Reagent cartridges of 82 x 92 mm are dropped into a robot's deck and snap home, and one of the two must stay below 10 °C through a 14-hour run. With the deck's top as datum, the cartridge's base sits 44 mm down and the face of a 40 x 40 mm Peltier module 52 mm down, clamped from below by M3 screws at ±26 mm that reach 4 mm past that face; an insulating jacket, into which the holder is glued, leaves 95.4 x 105.4 mm, up to the deck's underside at 8 mm. Two M5 x 6 ball plungers act on the middles of the 92 mm sides, 4 mm above the base, with a peak push of 25 N, and a 2 x 10 mm temperature probe enters from the rear; condensation, spills and 70% alcohol occur, and 600 a year are needed.

Cold from a 40 mm module has to spread under and around a cartridge nearly five times its area, so the holder is one block of 6061 aluminium, which conducts well. It is milled in two set-ups, cross-drilled, and left bare; its life under condensate and alcohol is to be tested.

The cavity is 83 x 93 mm, 0.5 mm a side more than the cartridge, and 33 mm deep. Its 6.5 mm corners let a 12 mm cutter reach the floor. The cartridge's own corners need a radius of 6 mm to keep the 0.5 mm there too, and under 4.8 mm they do not go in; they must be measured before the block is made. The walls are 6 mm, the length of the ball plungers, so these end flush outside and the block still slides into its jacket.

The floor is 8 mm thick. It spreads the cold and takes an 11 mm deep probe hole at mid-height. The two M3 holes are blind and stop 2.3 mm below the cavity, so a spill cannot run through them to the module. The plungers' holes do pass through the walls, from 1.5 mm above the floor, and a quarter of a millilitre around a seated cartridge reaches them. Along dry threads it would seep into the jacket and down to the module, so the plungers are screwed in with thread sealant. It goes on the outer half of the thread only, which keeps it off the balls, and is wiped flush before the block is glued into its jacket. The plungers are of the kind whose body is closed behind the spring, so nothing runs through them either. The block ends 3 mm under the deck and does not touch it, which keeps the deck from warming the cartridge.

CAD program (FreeCAD, mm):

```python
"""Cartridge pocket. Z points up and the deck's top lies at Z = 172; the rear is +Y."""

import FreeCAD as App
import Part
from FreeCAD import Vector

DECK_Z = 172
DECK_T = 8
UNDER = DECK_Z - DECK_T
POCKET, POCKET_FLOOR = (83, 93), 128
CHILLER_Z, PLUNGER_Z = POCKET_FLOOR - 8, POCKET_FLOOR + 4
PELTIER_T = 4
PITCH = {3: 0.5}
SCREWS = {"chiller": ((3, 12), [Vector(x, 0, CHILLER_Z - PELTIER_T - 4) for x in (-26, 26)])}


def pad(w, h, r, start, end):
    """A block about the Z axis with rounded upright edges."""
    box = Part.makeBox(w, h, end - start, Vector(-w / 2, -h / 2, start))
    upright = [e for e in box.Edges if abs(e.Vertexes[0].Z - e.Vertexes[1].Z) > 1]
    return box.makeFillet(r, upright)


def tap(shape, joint):
    (d, length), places = SCREWS[joint]
    for place in places:
        shape = shape.cut(Part.makeCylinder(d / 2, length + 1.6 * PITCH[d], place))
        shape = shape.cut(Part.makeCylinder((d - PITCH[d]) / 2, length + 3.4 * PITCH[d], place))
    return shape


w, h = POCKET
p = pad(w + 12, h + 12, 8, CHILLER_Z, UNDER - 3)
p = p.cut(pad(w, h, 6.5, POCKET_FLOOR, UNDER))
# M5 ball plungers snap the cartridge in as it comes level; thread sealant keeps spills out of the jacket
p = p.cut(Part.makeCylinder(5 / 2, 2 * w, Vector(-w, 0, PLUNGER_Z), Vector(1, 0, 0)))
p = p.cut(Part.makeCylinder(2.1 / 2, h / 2 + 5, Vector(0, h / 2 - 5, CHILLER_Z + 4), Vector(0, 1, 0)))
p = tap(p, "chiller")

result = p
Part.show(result)
```
